This part holds one cable end and the code rings of an outdoor bike lock (300,000 a year); dials run against its face, z=0, read at 180°. On its axis go rings bored 12.8 mm, with keyways to radius 7.3, 3.5 mm wide at 180° and 2.1 mm at 0°: 4.2 mm disks sliding at z=0, 7, 14 and 21; rings between them that turn, but not once slid back 2.1 mm; a sliding ring up to 31.8; one turning 90° between stops below 33.2; and a fixed, flatted 1.52 mm washer at 34.4. It also takes an 18 mm spring, 14 mm long, behind z=0, a 7.1 mm rod, which ends at z=0.3 and thickens from z=28.4 to 7.6 mm at the tube's tip, with 4.6 mm teeth at 90°, and, under a soft sleeve, a grooved 12.5 mm ferrule, 7 to 7.5 mm across, starting 10.7 mm out at 0° and z=−11, which pulls with 1,500 N toward −z, leaning 20° outward from the rings' axis.

Two axes at right angles, keys on a tube and a cable socket call for a zinc die casting with slides, parted through both axes. Paint on the head and passivation elsewhere keep off the weather.

The tube is 12.5 mm outside, with a drilled 7.3 mm bore, which widens as cast to 7.9 mm near the tip for the rod's thicker root, and a 4.9 mm slot for the teeth. Lugs 3.2 and 1.8 mm wide stand where the disks and the last sliding ring go, so the rings between them turn on plain tube. The last pair runs on to z=33, where it stops the 90° turn. Lead-ins of 0.6 mm on the other pairs guide the turning code rings on to the lugs when they are slid back. The unequal widths stop a ring that is half a turn out.

The spring sits in a 14 mm deep pocket round a drafted tube root. At the other end, a neck with three flats seats and keys the washer, and the tip is riveted over it with a 1 mm lip. The cable socket is crimped into the ferrule's grooves. Outside it, the leg has a groove that holds the sleeve.

CAD program (FreeCAD, mm):

```python
"""Body, as in the finished lock: bore drilled, socket crimped, tip riveted. As cast, the tip is straight and 1.1 mm longer."""

import FreeCAD as App
import Part
from FreeCAD import Vector
from math import hypot, radians, sin, tan

FERRULE_D = 7
FERRULE_L = 12.5
CRIMPS, CRIMP, CRIMP_W = (8.9, 11.2), 0.3, 1.5  # grooves in the ferrule: places, depth, width
SOCKET_D, CRIMPED_D, CRIMP_FROM = 10.8, 10.5, 7.5
SOCKET_DRAFT, SOCKET_PLAY = 1.1, 0.05
BEAD, BEAD_W = 0.5, 2  # groove for the sleeve: depth, width
DIALS = 4
PITCH = 7
STACK_L = DIALS * PITCH
TUBE_D, BORE_D, BORE_END = 12.5, 7.3, -0.5
CORE_D, CORE_END_D, CORE_END = 7.9, 4.8, -13  # cored hole: its mouth and its blind end stay as cast, the rest is drilled
SLOT_W, SLOT_R = 4.9, 0.8
LUG_AT, WIDE_LUG, NARROW_LUG, LUG_LEAD_IN = 7.15, 3.2, 1.8, 0.6
ROOT_TO, ROOT_DRAFT = 3, 1
GATE_PLAY = 0.3
LEAD_IN = 0.3
DISK_L = 4.2
CAM_L = 3.8
RESET_FLOOR = 2.6
RELIEF_L = 1.4
RETAINER_D, RETAINER_T = 17, 1.52  # 16 gauge
NECK_W = 11.3
NECK_FLAT = 5.2
RIVET_LIP, RIVET_L = 1, 1.8
RIVET_D = TUBE_D + 2 * RIVET_LIP
RETAINER_AT = STACK_L + CAM_L + RESET_FLOOR
RETAINER_TO = RETAINER_AT + RETAINER_T
TUBE_L = RETAINER_TO + RIVET_L
HEAD_D, HEAD_L, HEAD_EDGE = 23, 18.5, 1
CHEEK_R, CHEEK_FROM = 8, 6
POCKET_D, POCKET_END_D, POCKET_L = 19.6, 18.9, 14
LEG_D, LEG_L, LEG_AT = 13.8, 14.5, -11
LEG_FLOOR, SEAT_D, SEAT_L = 10.7, 12, 3.2
POINTER_W, POINTER_H, POINTER_L = 6, 0.9, 4
SEAM_W, SEAM_H, SEAM_L = 1.2, 0.15, 15
ROD_FILLET = 0.5
DRAFT, EDGE, CORNER = 1, 0.2, 0.3


def polygon(*points):
    """A closed wire through points."""
    return Part.makePolygon([*points, points[0]])


def outline(*points, y=0):
    """A closed wire in the plane at y through points: (x, z), or (x, z, rounding)."""
    corners = [Vector(point[0], y, point[1]) for point in points]
    stops = []
    for k, corner in enumerate(corners):
        if len(points[k]) == 2:
            stops.append([corner])
            continue
        rounding = points[k][2]
        back = (corners[k - 1] - corner).normalize()
        ahead = (corners[(k + 1) % len(corners)] - corner).normalize()
        half = back.getAngle(ahead) / 2
        reach = rounding / tan(half)
        middle = (back + ahead).normalize() * (rounding / sin(half) - rounding)
        stops.append([corner + back * reach, corner + middle, corner + ahead * reach])

    edges = []
    for k, stop in enumerate(stops):
        edges.append(Part.LineSegment(stops[k - 1][-1], stop[0]).toShape())
        if len(stop) == 3:
            edges.append(Part.Arc(*stop).toShape())
    return Part.Wire(edges)


def turned(*points, start=0):
    """A solid of revolution about z through points: (radius, z), or (radius, z, rounding); start: angle at which its faces close."""
    solid = Part.Face(outline(*points)).revolve(Vector(0, 0, 0), Vector(0, 0, 1), 360)
    return solid.rotated(Vector(0, 0, 0), Vector(0, 0, 1), start)


def drafted(left, right, bottom, top, rounding, depth, draft):
    """A block from y = 0 to depth with rounded lower corners; its sides and its bottom close in by the draft."""
    def section(y):
        inset = y * tan(radians(draft))
        r = rounding - inset
        return outline((left + inset, bottom + inset, r), (right - inset, bottom + inset, r),
                       (right - inset, top), (left + inset, top), y=y)

    return Part.makeLoft([section(0), section(depth)], True, True)


def lugs(ring, *side):
    """The wide and the narrow lug, cut from a ring; side: points (inset from the full width, z), upward."""
    blocks = []
    for way, width in ((-1, WIDE_LUG), (1, NARROW_LUG)):
        right = [(width / 2 - inset, z) for inset, z in side]
        left = [(-y, z) for y, z in reversed(right)]
        section = Part.Face(polygon(*[Vector(0, y, z) for y, z in right + left]))
        blocks.append(section.extrude(Vector(way * (LUG_AT + 1), 0, 0)))
    return ring.common(blocks[0].fuse(blocks[1]))


def dogs(z, length, lead_in):
    """A pair of lugs from z upward, with a lead-in at their upper end."""
    top = z + length
    ring = turned((0, z), (LUG_AT, z), (LUG_AT, top - LEAD_IN), (LUG_AT - LEAD_IN, top), (0, top), start=90)
    return lugs(ring, (0, z), (0, top - lead_in), (lead_in, top))


def tube_root():
    """The drafted root of the tube and its lugs, which widens toward the pocket floor."""
    spread = (ROOT_TO + POCKET_L) * tan(radians(ROOT_DRAFT))

    def cone(r, start):
        return turned((0, -POCKET_L), (r + spread, -POCKET_L), (r, ROOT_TO), (0, ROOT_TO), start=start)

    return cone(TUBE_D / 2, 0).fuse(lugs(cone(LUG_AT, 90), (-spread, -POCKET_L), (0, ROOT_TO)))


def flats(z, length, grow=0):
    """The block that gives the neck its flats, which seat and key the retaining ring."""
    return Part.makeBox(NECK_W + 2 * grow, RETAINER_D, length, Vector(-NECK_W / 2 - grow, -NECK_FLAT - grow, z))


def bead(r, z):
    """Points of a bead, or of its groove, on a seat of radius r: a long ramp, a land, and a face at 45 degrees."""
    end = z + BEAD_W / 2
    return [(r, end - BEAD_W), (r - BEAD, z), (r - BEAD, end - BEAD), (r, end)]


def ferrule_r(z):
    """The ferrule tapers like the cast socket."""
    return FERRULE_D / 2 + z * tan(radians(SOCKET_DRAFT))


def crimp_line():
    """Points of the grooved end of the ferrule, on which the socket is closed."""
    groove = (0, -CRIMP_W / 2), (CRIMP, CRIMP - CRIMP_W / 2), (CRIMP, CRIMP_W / 2 - CRIMP), (0, CRIMP_W / 2)
    return [*[(ferrule_r(at + z) - depth, at + z) for at in CRIMPS for depth, z in groove], (ferrule_r(FERRULE_L), FERRULE_L)]


def turned_on_leg(at, *points):
    """A solid of revolution about the axis of the leg, with its z outward along the leg."""
    solid = turned(*points)
    solid.Placement = App.Placement(Vector(at, 0, LEG_AT), App.Rotation(Vector(0, 0, 1), Vector(1, 0, 0)))
    return solid


def socket():
    """The cable socket from its floor outward, and the room inside it."""
    r = SOCKET_D / 2
    wall = [(r, CRIMP_FROM), (CRIMPED_D / 2, CRIMPS[0]), (CRIMPED_D / 2, FERRULE_L)]
    room = [(ferrule_r(CRIMP_FROM) + SOCKET_PLAY, CRIMP_FROM), *crimp_line()]
    return (turned_on_leg(LEG_FLOOR, (0, 1), (r, 1), *wall, (0, FERRULE_L)),
            turned_on_leg(LEG_FLOOR, (0, 0), (ferrule_r(0) + SOCKET_PLAY, 0, CORNER), *room, (0, FERRULE_L)))


def sleeve_seat():
    """The grooved end of the elbow's leg, on which the sleeve is moulded."""
    r = SEAT_D / 2
    return turned_on_leg(LEG_L, (0, 0), (r, 0), *bead(r, SEAT_L / 2), (r, SEAT_L),
                         (SOCKET_D / 2, SEAT_L + 0.4), (0, SEAT_L + 0.4))


def ridge(r, half, high, z):
    """A triangle at z that stands out from radius r toward the reading line."""
    return polygon(Vector(-r - high, 0, z), Vector(0.6 - r, -half, z), Vector(0.6 - r, half, z))


def pointer(r):
    """The wedge that marks the reading line, highest beside the dials."""
    return Part.makeLoft([ridge(r, POINTER_W / 2, POINTER_H, 0), ridge(r, POINTER_W / 8, -0.2, -POINTER_L)], True, True)


TOOTH_L = DISK_L - 2 * GATE_PLAY
TIP_LUG_L = CAM_L + RELIEF_L - GATE_PLAY - 0.2


def bore_core():
    return turned((0, CORE_END), (CORE_END_D / 2, CORE_END, 1), (CORE_D / 2, TUBE_L - ROD_FILLET),
                  (CORE_D / 2 + ROD_FILLET, TUBE_L), (0, TUBE_L), start=90)


def body_casting():
    """The elbow head with its cable socket, spring pocket and slotted tube; the socket crimped and the tip riveted."""
    r = HEAD_D / 2

    def on_end_rim(edge):
        p = edge.valueAt((edge.FirstParameter + edge.LastParameter) / 2)
        return p.z < -HEAD_L / 2 and p.y > 0.1 and abs(hypot(p.x, p.y) - r) < 0.1

    # half of the head: its end is flat, and rounded off toward the reading line
    half_head = drafted(-CHEEK_FROM - CHEEK_R, HEAD_D, -HEAD_L, HEAD_L, CHEEK_R, HEAD_D, DRAFT)
    half_head = half_head.common(Part.makeCylinder(r, 2 * HEAD_L, Vector(0, 0, -2 * HEAD_L)))
    half_head = half_head.makeFillet(HEAD_EDGE, [edge for edge in half_head.Edges if on_end_rim(edge)])
    body = half_head.fuse(half_head.mirror(Vector(0, 0, 0), Vector(0, 1, 0))).removeSplitter()
    body = body.fuse(pointer(r))

    # seam that runs on from the pointer
    seam = polygon(Vector(-r - SEAM_H, 0, 0), Vector(SEAM_H - r, -SEAM_W / 2, 0), Vector(SEAM_H - r, SEAM_W / 2, 0))
    body = body.fuse(Part.Face(seam).extrude(Vector(0, 0, -SEAM_L)))

    # leg, seat of the sleeve, cable socket
    wall, room = socket()
    leg = Part.makeCylinder(LEG_D / 2, LEG_L, Vector(0, 0, LEG_AT), Vector(1, 0, 0))
    body = body.fuse(leg).fuse(sleeve_seat()).fuse(wall).cut(room)

    # spring pocket, with a gusset round the tube
    body = body.cut(turned((TUBE_D / 2 - 1, 0), (TUBE_D / 2, 2 - POCKET_L), (LUG_AT - 0.1, -POCKET_L, CORNER),
                           (POCKET_END_D / 2, -POCKET_L, CORNER), (POCKET_D / 2, 0)))

    # tube: a drafted root, a pair of lugs before each code ring, and a pair for the last sliding ring and the ring that turns 90°
    body = body.fuse(tube_root())
    tube = turned((0, ROOT_TO), (TUBE_D / 2, ROOT_TO), (TUBE_D / 2, RETAINER_TO), (0, RETAINER_TO), start=90)
    below_neck = Part.makeBox(RETAINER_D, RETAINER_D, RETAINER_AT - ROOT_TO,
                              Vector(-RETAINER_D / 2, -RETAINER_D / 2, ROOT_TO))
    body = body.fuse(tube.common(below_neck.fuse(flats(RETAINER_AT, RETAINER_T))))
    body = body.fuse(dogs(ROOT_TO, DISK_L - GATE_PLAY - ROOT_TO, LUG_LEAD_IN))
    for k in range(1, DIALS):
        body = body.fuse(dogs(k * PITCH + GATE_PLAY, TOOTH_L, LUG_LEAD_IN))
    body = body.fuse(dogs(STACK_L + GATE_PLAY, TIP_LUG_L, EDGE))
    rivet = flats(RETAINER_TO, RIVET_L, RIVET_LIP).common(
        Part.makeCylinder(RIVET_D / 2, RIVET_L, Vector(0, 0, RETAINER_TO)))
    rivet_end = max(rivet.Faces, key=lambda face: face.CenterOfMass.z)
    rivet = rivet.makeChamfer(RIVET_LIP / 2, rivet_end.Edges)
    body = body.fuse(rivet).cut(bore_core())

    slot = drafted(-SLOT_W / 2, SLOT_W / 2, 0, TUBE_L + 1, SLOT_R, RIVET_D / 2 + 0.5, -DRAFT / 2)
    return body.cut(slot)


point = BORE_D / 2 / tan(radians(59))
drill = turned((0, BORE_END - point), (BORE_D / 2, BORE_END), (BORE_D / 2, TUBE_L), (0, TUBE_L), start=90)

result = body_casting().cut(drill).removeSplitter()
Part.show(result)
```
